- What it does: turns a helicopter's flybar about its own length, so that the paddles on its ends change pitch.
- Flybar: 1.6 mm spring wire, the datum axis. The lever must grip it without slip, yet let go for repairs.
- Rotor head: a turret on the mast axis that the wire passes through, 10 mm wide along the wire and tapering from 9 mm across at its foot. The head's top is 3 mm below the wire, flat to 5 mm each side of it and rounded off beyond. The lever tilts up to 15 degrees over it.
- Two links from below, one each side: each snaps onto a 3 mm ball, pushed on with about 35 N. Ball centres 9.5 mm from the wire, level with it, in the turret's middle plane.
- Load in flight: about 3 mN m of twist at 1,600 rpm.
- Quantity: 4,000 a year.

The turret stands where a plain lever would go, so this one is a frame round it. Its opening is 10.4 x 10.2 mm. The 0.2 mm of play along the wire keeps the flybar central.

It is moulded in PA6-GF30 with both balls in one piece. Their stems taper from 2.2 mm at the frame to 1.75 mm at the ball. The frame is only 2.6 mm thick, so it clears the head's top when tilted.

Sleeves 4 mm across carry the wire out to 17 mm each side. On each, 9 mm from the middle and so clear of the turret, stands a boss with a heat-set brass M2 insert. A set screw in it grips the wire: the thread is metal, and it can be undone again and again. The boss is 6 mm across, which leaves 1.5 mm of nylon round the 3 mm insert. The hole is moulded at 2.7 mm: in one of 3 mm the hot insert would have no nylon to melt into, and the set screw would push it out.

A side pin from each end forms the 1.7 mm bore.

The part in CadQuery (millimetres):

```python
"""Flybar lever."""

import cadquery as cq

GLUE = 0.1
RUN = 0.2
BALL_D = 3
NECK_D = 1.4
TURRET_W = 10
FLYBAR_D = 1.6
LEVER_ARM = 9.5
LEVER_END = 17
LEVER_SCREW_Y = 9
LEVER_SCREW_L = 4


def link_ball(side, root_x=6, root_d=2.4):
    """A moulded ball on a tapered stem."""
    stem = cq.Solid.makeCone(
        root_d / 2, NECK_D / 2, LEVER_ARM - root_x, cq.Vector(side * root_x, 0, 0), cq.Vector(side, 0, 0)
    )
    ball = cq.Workplane("XY", origin=(side * LEVER_ARM, 0, 0)).sphere(BALL_D / 2)
    return ball.union(cq.Workplane(obj=stem))


LEVER_BOSS_H = FLYBAR_D / 2 + LEVER_SCREW_L
INSERT_D, INSERT_L = 3, 3  # heat-set brass inserts M2 take the lever's set screws
INSERT_HOLE_D = 2.7  # under size, so that the hot insert melts into the nylon

lever = (
    cq.Workplane("XY")
    .polyline([(6.8, -6), (6.8, 6), (1.2, 14), (-1.2, 14), (-6.8, 6), (-6.8, -6), (-1.2, -14), (1.2, -14)])
    .close()
    .extrude(1.3, both=True)
    .edges("|Z")
    .edges(cq.selectors.BoxSelector((-7, -7, -2), (7, 7, 2)))
    .fillet(3)
)
lever = lever.union(cq.Workplane("XZ").circle(2).extrude(LEVER_END, both=True))
for side in (-1, 1):
    lever = lever.union(link_ball(side))

screws = [(0, -LEVER_SCREW_Y), (0, LEVER_SCREW_Y)]
boss = cq.Solid.makeCone(INSERT_D + 0.1, INSERT_D, LEVER_BOSS_H)
boss_top = cq.Workplane("XY", origin=(0, 0, LEVER_BOSS_H)).pushPoints(screws)
lever = (
    lever.union(cq.Workplane("XY").pushPoints(screws).eachpoint(boss))
    .cut(boss_top.circle(INSERT_HOLE_D / 2).extrude(-(INSERT_L + 0.5)))
    .cut(boss_top.circle((2 + RUN) / 2).extrude(-LEVER_BOSS_H))
    .cut(cq.Workplane("XY").box(10.4, TURRET_W + RUN, 6))
    .cut(cq.Workplane("XZ").circle((FLYBAR_D + GLUE) / 2).extrude(LEVER_END, both=True))
)

result = lever
```
